A fogger's hot tube needs a sleeve that leads cooling air along it and keeps its heat from the outer shield. Measured from the middle of the fogger, discs at ±351.5 mm, each with eight holes for the air, stand at the ends of the space. The hot parts are a chamber of 63.5 mm diameter, from 182 to 324 mm, and a 35 mm pipe toward the outlet at the negative end. The shield's bore is 84.1 mm. Two liquid jets, 10 mm thick, stick out sideways in line at -284 and -238 mm when cold, and move 5 mm toward the outlet when hot. Weight matters on a drone. 100 a year.

The sleeve carries little, so it can be thin: 0.46 mm 304 sheet, laser-cut, rolled and seam-welded. A drawn tube of this size would be much heavier.

The outside is 73 mm. That leaves 4.3 mm round the chamber for the cooling air and 5.5 mm to the shield, so the hot wall, the jacket and the shield never touch. The length is 703 mm, from disc to disc.

Two 18 mm holes let the jets through. They sit at -286.5 and -240.5 mm, halfway along the jets' travel, which leaves 1.5 mm beside each jet both cold and hot. Holes centred on the cold jets would be touched before the tube is hot. The seam lies a quarter turn from the holes, so the weld doesn't run through them.

The part in CadQuery (millimetres):

```python
"""Jacket."""

import math
import cadquery as cq

SHIELD_X = 354
SHIELD_T = 0.46
JACKET_D, SPIDER_T = 73, 1.52
HOT_GROWTH = 5  # how far the hot resonator carries the jets toward the outlet
JET_X = (-284, -238)

SPIDER_X = SHIELD_X - 1 - SPIDER_T

JET_HOLE, SEAM_GAP = 18, 0.2
JET_HOLE_X = [x - HOT_GROWTH / 2 for x in JET_X]
d = JACKET_D
wall = SHIELD_T
half = SPIDER_X

shell = (
    cq.Workplane("XZ")
    .moveTo(d / 2 - wall / 2, 0)
    .rect(wall, 2 * half)
    .revolve(360 - math.degrees(2 * SEAM_GAP / d), (0, 0), (0, 1))
)
jets = (
    cq.Workplane("XZ")
    .pushPoints([(0, z) for z in JET_HOLE_X])
    .circle(JET_HOLE / 2)
    .extrude(d)
)

result = shell.cut(jets)
```
